- Swinging blade of one-handed grass shears, driven by a wire link from the grip.
- Datum: its 5 mm pivot bolt and its shearing face; x ahead to the tip, y to the cutting side.
- It swings 32° over a fixed blade whose edge runs 10 mm from the pivot. Tips reach 135 mm, and the shut blades cover each other's edges.
- The 4 mm link hooks in at x −7, y 24.1, 2.6 mm off the face. It pulls backward with up to 760 N, and about a quarter of that pulls away from the fixed blade.
- A 5 mm stop pin ends both strokes. Seen from this blade it stands at x 18, y 12.5 shut and at x 8.6, y 20.1 open.
- The handle begins 17.5 mm behind the pivot.
- The tip must not lift off the fixed blade.
- Used wet and gritty, stone-sharpened. 100,000 a year.

Edge and drive arm can be one stamping: 2 mm C45, hardened to about 52 HRC, ground and lacquered. That saves a joint in the load path.

The ear for the link is bent 10° off the face, which lifts the eye to the height asked for. Its root is 20 mm wide. The lifting part of the pull, about 180 N at 9.6 mm, bends it to only 130 MPa. The eye is 4.6 mm, so the wire can tilt as the two ends swing in different planes.

The root's edge, 10 mm from the pivot, rests on the stop pin when shut. The ear's front edge, 6.1 mm ahead of the pivot, meets it when open.

Behind the pivot a heel reaches back 14 mm and bears on the fixed blade, which helps to hold the tip down. Its 7 mm corner keeps the sweep to 17 mm, clear of the handle.

The back lies 14 mm from the pivot and covers the other edge. The bevel is 23°. A 1.3 mm bow, formed after blanking, presses the tips together.

The model, in FreeCAD:

```python
"""Moving blade, about its pivot on the shearing face. Here x runs backward, against the brief's: the tip is at -x, the heel at +x."""

import FreeCAD as App
import Part
from FreeCAD import Vector
from math import atan2, cos, hypot, radians, sin, tan

BLADE_T = 2
BLADE_SWING = 32
TIP, TIP_R = (-137.5, 0), 1
EDGE_Y, EDGE_CURVE_X = 10, -75
MOVING_BACK = 14
MOVING_CURVE_X = -45
BEVEL, BEVEL_END_X, RUN_OUT_R = 23, -29, 12
HEEL_X, HEEL_R = 14, 7
EAR_ROOT, EAR_BEND, EAR_BEND_R = 14.5, 10, 3.5
EAR_LENGTH, EAR_REAR = 14.5, 17
EAR_EYE, EAR_HOLE = (7, 9), 4.6  # on the bent ear
PIN_D = 5
PIN_AT = (-18, -EDGE_Y - PIN_D / 2)  # in the fixed blade's axes, whose y runs opposite to this blade's; the shut blade's root rests on it
PIVOT_HOLE = 5.15
SWING = radians(BLADE_SWING)
EAR_FRONT = PIN_AT[0] * cos(SWING) - PIN_AT[1] * sin(SWING) + PIN_D / 2  # the open blade's ear rests on the stop pin
EAR = App.Placement(
    Vector(0, EAR_ROOT, 0),
    App.Rotation(Vector(1, 0, 0), EAR_BEND),
    Vector(0, 0, BLADE_T + EAR_BEND_R),
)


def rounded(plate, rows):
    """A flat plate with its upright corners rounded, from rows of (x, y, corner radius)."""
    for x, y, radius in rows:
        corner = Vector(x, y, BLADE_T / 2)
        edge = min(plate.Edges, key=lambda e: e.CenterOfMass.distanceToPoint(corner))
        plate = plate.makeFillet(radius, [edge])
    return plate


def tip_arc(x, y):
    """The arc to the tip from (x, y), where it leaves a straight part along x tangentially."""
    length = x - TIP[0]
    half_chord = hypot(length, y) / 2
    middle = Vector(x - half_chord, y - half_chord * tan(atan2(y, length) / 2))
    return Part.Arc(Vector(x, y), middle, Vector(*TIP)).toShape()


def bevel_line():
    """The foot of the bevel, from where it runs out to the tip."""

    def run_out(angle):
        a = radians(angle)
        return Vector(BEVEL_END_X + RUN_OUT_R * sin(a), EDGE_Y + RUN_OUT_R * (1 - cos(a)))

    bevel_end = Vector(BEVEL_END_X, EDGE_Y)
    return Part.Wire([
        Part.Arc(run_out(70), run_out(35), bevel_end).toShape(),
        Part.LineSegment(bevel_end, Vector(EDGE_CURVE_X, EDGE_Y)).toShape(),
        tip_arc(EDGE_CURVE_X, EDGE_Y),
    ])


def bevel():
    """The wedge that is ground off the cutting edge."""
    slope, width = tan(radians(BEVEL)), 3 * BLADE_T
    points = [(1, -slope), (1, width * slope), (-width, width * slope), (1, -slope)]
    profile = Part.makePolygon([Vector(BEVEL_END_X, EDGE_Y + y, z) for y, z in points])
    return bevel_line().makePipeShell([profile], True, False, 0)


def moving_blade():
    """The flat blade: curved edge and back, a round tip, and the root."""
    root = Part.makePolygon([
        Vector(MOVING_CURVE_X, -MOVING_BACK),
        Vector(HEEL_X, -MOVING_BACK),
        Vector(HEEL_X, EAR_ROOT),
        Vector(EAR_FRONT, EAR_ROOT),
        Vector(EAR_FRONT, EDGE_Y),
        Vector(EDGE_CURVE_X, EDGE_Y),
    ])
    edge = tip_arc(EDGE_CURVE_X, EDGE_Y)
    back = tip_arc(MOVING_CURVE_X, -MOVING_BACK)
    plate = Part.Face(Part.Wire(root.Edges + [edge, back])).extrude(Vector(0, 0, BLADE_T))
    plate = rounded(plate, [(HEEL_X, -MOVING_BACK, HEEL_R), (EAR_FRONT, EDGE_Y, 3), (*TIP, TIP_R)])
    return plate.cut(Part.makeCylinder(PIVOT_HOLE / 2, BLADE_T))


def ear():
    """The ear with its eye, in place on the bend."""
    points = [(EAR_FRONT, 0), (HEEL_X, 0), (EAR_REAR, EAR_LENGTH), (4.5, EAR_LENGTH), (EAR_FRONT, 6), (EAR_FRONT, 0)]
    outline = Part.makePolygon([Vector(x, y) for x, y in points])
    plate = Part.Face(outline).extrude(Vector(0, 0, BLADE_T))
    plate = rounded(plate, [(EAR_REAR, EAR_LENGTH, 4), (4.5, EAR_LENGTH, 6), (EAR_FRONT, 6, 4)])
    plate = plate.cut(Part.makeCylinder(EAR_HOLE / 2, BLADE_T, Vector(*EAR_EYE)))
    plate.Placement = EAR
    return plate


bend = Part.Face(Part.makePolygon([
    Vector(EAR_FRONT, EAR_ROOT, 0),
    Vector(EAR_FRONT, EAR_ROOT, BLADE_T),
    Vector(HEEL_X, EAR_ROOT, BLADE_T),
    Vector(HEEL_X, EAR_ROOT, 0),
    Vector(EAR_FRONT, EAR_ROOT, 0),
])).revolve(Vector(0, EAR_ROOT, BLADE_T + EAR_BEND_R), Vector(1, 0, 0), EAR_BEND)

result = moving_blade().fuse(bend).fuse(ear()).cut(bevel()).removeSplitter()
Part.show(result)
```
